Please design the rear piece of a wood band saw's hollow column, 3,000 a year; with a front piece and a blade channel it closes a tube that takes 3.2 kN of blade pull, 218 mm from its middle where it measures 92 x 131 mm. From the throat face, the rear face and the base, it meets the channel's floor 70.3 mm forward, the roof 1,414.3 mm up, and the inside of a leaning outer wall, 119.3 mm across at the foot and 76.3 mm at the top. Two M20 x 1.5 cable glands enter the rear 26 and 77 mm across and 264 mm up, a lamp lead in a 16 mm grommet 34 mm across and 1,365 mm up, and two door-switch leads in like grommets through the throat side, 57 mm forward, 14 and 1,403 mm up.

The blade bends the tube with 3,200 x 0.218 = 698 N m. In 2.66 mm S235 sheet, a plain box of 92 x 131 mm then sees about 19 MPa. The pull also compresses its 1,158 mm² of steel with 3,200 / 1,158 = 2.8 MPa, which makes about 22 MPa in the throat wall, so this gauge is ample.

I cut one blank by laser and fold it once, into a throat wall and a rear wall. The fold replaces a weld 1.4 m long and leaves a corner of 5.3 mm radius instead of a cut edge. The rear wall's free edge is cut at 1.7 degrees, so that it follows the leaning outer wall from base to roof.

The glands screw into the sheet itself, with 2.66 / 1.5 = 1.8 turns of thread. Nuts behind them would be hard to reach once the tube is closed. These threads are tapped in a jig after folding. The other three leads need only plain 16 mm holes for their grommets.

CAD program (CadQuery, mm):

```python
"""Column. Two folded angles and the blade channel close into a tube that widens toward the foot; this is the rear one.
The origin is the whole saw's: the throat face lies at x = 134, the rear face at y = 27 and the base at z = 403; +y is forward."""

from math import atan2, cos
import cadquery as cq

WALL_T = 2.66
BASE_Z = 403
THROAT_X = 134
COLUMN_X_TOP, COLUMN_X_FOOT = 213, 256
COLUMN_Y = 27
CHANNEL_Y = 100
TOP_Z = 1820
WALL_TOP = TOP_Z - WALL_T
COLUMN_LEAN = atan2(COLUMN_X_FOOT - COLUMN_X_TOP, WALL_TOP - BASE_Z)
GLAND_XS = (160, 211)
GLAND_Z = 667
GLAND_D = 20
GROMMET_AT, GROMMET_D = (168, 1768), 16  # x, z
SENSOR_GROMMETS = [(84, z) for z in (WALL_TOP - 11, BASE_Z + 14)]  # y, z

# The folded angle, with an inside radius of one thickness
angle = (
    cq.Workplane("XY", origin=(0, 0, BASE_Z))
    .moveTo(THROAT_X, CHANNEL_Y - WALL_T)
    .lineTo(THROAT_X, COLUMN_Y + 2 * WALL_T)
    .tangentArcPoint((2 * WALL_T, -2 * WALL_T))
    .lineTo(COLUMN_X_FOOT, COLUMN_Y)
    .lineTo(COLUMN_X_FOOT, COLUMN_Y + WALL_T)
    .lineTo(THROAT_X + 2 * WALL_T, COLUMN_Y + WALL_T)
    .tangentArcPoint((-WALL_T, WALL_T))
    .lineTo(THROAT_X + WALL_T, CHANNEL_Y - WALL_T)
    .close()
    .extrude(WALL_TOP - BASE_Z)
)

# The side outline stops one thickness short of the leaning outer face of the column
lean_t = WALL_T / cos(COLUMN_LEAN)
outline = (
    cq.Workplane("XZ")
    .polyline([
        (THROAT_X, BASE_Z),
        (COLUMN_X_FOOT - lean_t, BASE_Z),
        (COLUMN_X_TOP - lean_t, WALL_TOP),
        (THROAT_X, WALL_TOP),
    ])
    .close()
    .extrude(-CHANNEL_Y)
)

rear = cq.Workplane("XZ", origin=(0, COLUMN_Y, 0))
glands = rear.pushPoints([(x, GLAND_Z) for x in GLAND_XS]).circle(GLAND_D / 2).extrude(-WALL_T)
grommet = rear.pushPoints([GROMMET_AT]).circle(GROMMET_D / 2).extrude(-WALL_T)
sensor_grommets = (
    cq.Workplane("YZ", origin=(THROAT_X, 0, 0))
    .pushPoints(SENSOR_GROMMETS)
    .circle(GROMMET_D / 2)
    .extrude(WALL_T)
)

result = angle.intersect(outline).cut(glands).cut(grommet).cut(sensor_grommets)
```
